Design the tube that slides down a pipette's nose and pushes off the used tip. Sizes are in mm, with z up from the nose's end.

The tip's collar, 5 across with a 3.4 mouth, sits at z 7; push it 4 down. The nose inside measures 3.7 across at z 10, 5.6 at 26, 6.7 at 81 and 9.5 at 89. A hexagon follows, 11.7 over its corners, from 94 to 105, then a flange, up to 13.6 across, that ends at 108.

The drive is a 3.6 pin, 14 off the axis. Its 4.6 shoulder rests at z 107.5, moves down 5.5 and pushes with up to 25 N. Ramped barbs on the pin measure 3.8 across at z 102.5 and 4.4 just below. Users pull the tube off by hand for cleaning.

Up to z 75 it must enter a 12 bore. From z 100 the handle surrounds it, with radii of 10.4 about the axis and 7.5 about a point 11 towards the pin; the ceiling is at 108.

20,000 a year, autoclaved at 121 °C.

The tube must be slim enough for a 12 mm bore yet pass 25 N from a pin that stands 14 mm off its axis. Injection-moulded PP takes the steam.

It follows the nose with about 0.2 mm of play, so the nose guides it and takes the tilt of the off-centre push. Along the shaft the wall is 0.9 mm, and the outside is only 8.9 mm at z 80. Inside and outside both widen upward all the way, so the mould draws along the axis and leaves no seam down the tube.

The lower end rests at z 8.5, 1.5 mm above the collar, and 5.5 mm of travel leaves the 4 mm push. Its 4.1 mm bore clears the nose and overlaps the collar by 0.45 mm a side: 25 N on 6.4 mm² is 3.9 MPa.

At the top a lug reaches out to a 5 mm tall eye, which fills the pin from shoulder to barbs. The lug is a 1.8 mm plate on a rib 1.8 mm wide and 5 mm deep. The rib alone would see 6 x 25 x 5.7 / (1.8 x 5²) = 19 MPa at its root, and the plate lowers that.

The model, in build123d:

```python
"""Ejector sleeve."""

from math import asin, cos, radians, sin, tan
from build123d import *

DRAFT = 0.5
LEAN = tan(radians(DRAFT))
PLAY = 0.2  # a side, between mouldings that slide
FIT = 0.1  # a side, between mouldings that sit
BASE = (Align.CENTER, Align.CENTER, Align.MIN)
FOOT = 100
BACK_X = 11
CARRIER_Z = 8
SLEEVE_Z, KNEE_Z, FLARE_Z, FLARE_R, FLANGE_Z = 8.5, 26, 81, 15, FOOT + CARRIER_Z
SLEEVE_TOP = FLANGE_Z - 0.5
SLEEVE = [(3.1, SLEEVE_Z), (3.9, KNEE_Z), (4.45, FLARE_Z), (8.1, FOOT), (8.6, SLEEVE_TOP)]
SLEEVE_BORE = [(r - wall, z) for (r, z), wall in zip(SLEEVE, (1.05, 0.9, 0.9, 1.1, 1.5))]
PUSH_X = 14
PIN_D = 3.6
LUG_D, LUG_H, LUG_T = 6.6, 5, 1.8


def egg(front_r, back_r, back_x=BACK_X):
    """Two circles on the x axis, joined by their tangents."""
    a, way = asin((front_r - back_r) / back_x), back_x / abs(back_x)
    p, q = (front_r * sin(a), front_r * cos(a)), (back_x + back_r * sin(a), back_r * cos(a))
    with BuildSketch() as section:
        with BuildLine():
            ThreePointArc(p, (-way * front_r, 0), (p[0], -p[1]))
            ThreePointArc(q, (back_x + way * back_r, 0), (q[0], -q[1]))
            mirror(Line(p, q), Plane.XZ)
        make_face()
    return section.sketch


root_x = SLEEVE_BORE[-1][0] + 0.6
with BuildPart() as sleeve:
    with BuildSketch(Plane.XZ) as wall:
        Polygon(*SLEEVE_BORE[::-1], *SLEEVE, align=None)
        fillet(wall.vertices().group_by(Axis.Y)[0].sort_by(Axis.X)[-1], 0.4)
        fillet(wall.vertices().sort_by_distance((*SLEEVE[2], 0))[0], FLARE_R)
    revolve()
    with BuildSketch(Plane.XY.offset(SLEEVE_TOP)):  # the lug for the pusher's pin: plate, rib and eye
        add(egg(root_x, LUG_D / 2, PUSH_X))
        Circle(root_x, mode=Mode.SUBTRACT)
    extrude(amount=-LUG_T)
    with BuildSketch(Plane.XY.offset(SLEEVE_TOP)):
        with Locations((root_x, 0)):
            Rectangle(PUSH_X - root_x, LUG_T, align=(Align.MIN, Align.CENTER))
    extrude(amount=-LUG_H, taper=DRAFT)
    with Locations((PUSH_X, 0, SLEEVE_TOP - LUG_H)):
        Cone(LUG_D / 2 - PLAY, LUG_D / 2 - FIT, LUG_H, align=BASE)
        Cone(PIN_D / 2 + FIT, PIN_D / 2 + FIT + LUG_H * LEAN, LUG_H, align=BASE, mode=Mode.SUBTRACT)

result = sleeve.part
```
